At the lower end of a drive screw, a brake hub and a belt pulley are clamped against a shoulder by one central M12 screw. Its head is far smaller than the hub's bore, so we need a piece that carries the force across. 240 a year.

- The hub is a hexagon, 42 mm across flats, with a 28 mm bore. The shaft ends 1 mm inside it.
- The screw's head is 18 mm across and 12 mm high. Take 40 kN of clamping force.
- After this part is on, a brake disc with a 42.04 mm hexagon bore must slide over it onto the hub.
- A fixed wall lies 27 mm beyond the hub's end face.

It spins at up to 2,925 rpm in a dry housing.

The disc has to pass, so the outside can't exceed the hub's 42 mm flats. Using all of it would be too much: the 13 mm hole lets the part sit 0.5 mm off centre on the M12 screw, and at 42 mm it would stand that far past a flat, while the disc has only 0.02 mm a side, so it could catch on its way to the hub. At 40 mm the outside stays at least 0.5 mm inside the flats. That leaves a 5 mm wide ring of contact round the 28 mm bore, inside the chamfer.

Thickness comes from bending between the screw's head and that ring. With 40 kN, a section across the middle of a part 40 mm across and 10 mm thick sees about 250 MPa, which C45 bears. At 5 mm it would be four times as much, and the part would dish and lose the clamping force. With the screw's head, 10 mm leaves 5 mm to the wall.

It is turned, drilled 13 mm and parted from bar, then faced. Both outer edges have a 1 mm chamfer, which helps the disc over.

CAD program (build123d, mm):

```python
"""End washer."""

import math
from build123d import *

STANDING = Align.CENTER, Align.CENTER, Align.MIN
END_WASHER_BORE, END_WASHER_D, END_WASHER_T = 13, 40, 10  # a screw in the ball screw's end clamps hub and pulley against a shoulder; even off centre, the washer stays inside the hub's flats
END_WASHER = [(END_WASHER_D, 0, 1), (END_WASHER_D, END_WASHER_T, 1), (END_WASHER_BORE, END_WASHER_T), (END_WASHER_BORE, 0)]


def contour(corners):
    """Points (radius, z, middle of the arc that ends here or None) round a turned section."""
    spots, points = [Vector(c[0] / 2, c[1]) for c in corners], []
    for k, (here, corner) in enumerate(zip(spots, corners)):
        bevel, radius = (*corner[2:], 0, 0)[:2]
        back, ahead = ((spots[i] - here).normalized() * (bevel or radius) for i in (k - 1, (k + 1) % len(spots)))
        middle = here + (back + ahead) * (1 - math.sqrt(0.5))
        for spot, arc in ((here + back, None), (here + ahead, (middle.X, middle.Y) if radius else None)):
            if not points or math.dist(points[-1][:2], (spot.X, spot.Y)) > 1e-6:
                points.append((spot.X, spot.Y, arc))
    return points


def half_section(corners):
    points = contour(corners)
    with BuildSketch(Plane.XZ) as sketch:
        with BuildLine():
            for start, end in zip(points, points[1:] + points[:1]):
                ThreePointArc(start[:2], end[2], end[:2]) if end[2] else Line(start[:2], end[:2])
        make_face()
    return sketch.sketch


def drill(holes):
    """Cuts the holes into the part that is being built."""
    for hole in holes:
        with Locations(Plane(hole.at, z_dir=hole.along).location):
            Cylinder((hole.d - hole.pitch) / 2, hole.depth, align=STANDING, mode=Mode.SUBTRACT)
            if hole.thread:
                Cylinder(hole.d / 2, hole.thread, align=STANDING, mode=Mode.SUBTRACT)
            if hole.seat:
                Cylinder(hole.seat[0] / 2, hole.seat[1], align=STANDING, mode=Mode.SUBTRACT)
            if hole.sink:
                Cone(hole.sink / 2, 0, hole.sink / 2, align=STANDING, mode=Mode.SUBTRACT)


corners = END_WASHER
holes = ()

with BuildPart() as piece:
    revolve(half_section(corners), Axis.Z)
    drill(holes)

result = piece.part
```
